A drone's two front landing legs splay outward and would spread further in a hard landing. Design the tie between them.

Measure from the craft's middle. The legs are 20 mm tubes whose axes cross the tie's line 141.8 mm to each side, 7° off square. On each leg sits a clamp, split into two halves along the leg and the tie, with a round socket of 20.5 mm bore that faces inward and ends 39 mm from the leg's axis. An M4 bolt passes through clamp and tie, 31 mm from the leg's axis.

A 2 g landing pulls on the tie with about 200 N. People will also grab it to lift the craft. It gets mud, fertiliser and water. Yearly need: 3,000.

The clamp's socket settles the outside at 20 mm, which leaves 0.5 mm of play. The tie fits between the legs but has no room there to slide endways into both sockets, so it is laid in one half of each clamp before the other half goes on. I saw it from 6061-T6 tube with a 2 mm wall.

The pull of 200 N is nothing for 113 mm² of metal. The bolt holes matter more, and there the two walls see 200 / (2 x 4 x 2) = 12.5 MPa. A hand in the middle is no worry either.

It is 256 mm long. Each end reaches 25 mm into its socket and stops about 2.4 mm short of the slanting leg at the nearest edge, so the tie never rests on the leg. Cross holes of 4.5 mm at 110.8 mm from the middle give the M4 bolts some room for tolerance in the legs' spacing.

The part in OpenSCAD (millimetres):

```openscad
// Front crossbar.

$fn = 96;

M4_CLEAR = 4.5;
BEAM_X = 152;  // outer face
BEAM_W = 20;
SKID_D = 20;
SKID_LEAN = 7.5;
SKID_WALL = 2;
LEG_RAKE = 21;  // to the beam's normal
BAR_FRONT = 80;  // down the front leg from the beam
BAR_GAP = 14;  // from the leg's axis
TEE_ANGLE = 6.9;
TEE_BOLT = -31;

SIDES = [1, -1];  // left, right
BEAM_IN = BEAM_X - BEAM_W;
LEG_SPLAY = asin(sin(SKID_LEAN) * cos(LEG_RAKE));  // the leg's outward angle
TEE_X = BEAM_IN + BAR_FRONT * sin(LEG_SPLAY);  // where the crossbar meets the leg's axis

// The x of a point along the left clamp's arm.
function tee_spot(x) = TEE_X + x * cos(LEG_SPLAY - TEE_ANGLE);

BAR_END = round(tee_spot(-BAR_GAP));
BAR_BOLT = tee_spot(TEE_BOLT);

// A hole along the z axis, half its length to each side.
module through(diameter, length) {
    cylinder(d = diameter, h = length, center = true);
}

difference() {
    rotate([90, 0, 90])
        linear_extrude(height = 2 * BAR_END, center = true)
            difference() {
                circle(d = SKID_D);
                circle(r = SKID_D / 2 - SKID_WALL);
            }
    for (side = SIDES)
        translate([side * BAR_BOLT, 0, 0])
            through(M4_CLEAR, 2 * SKID_D);
}
```
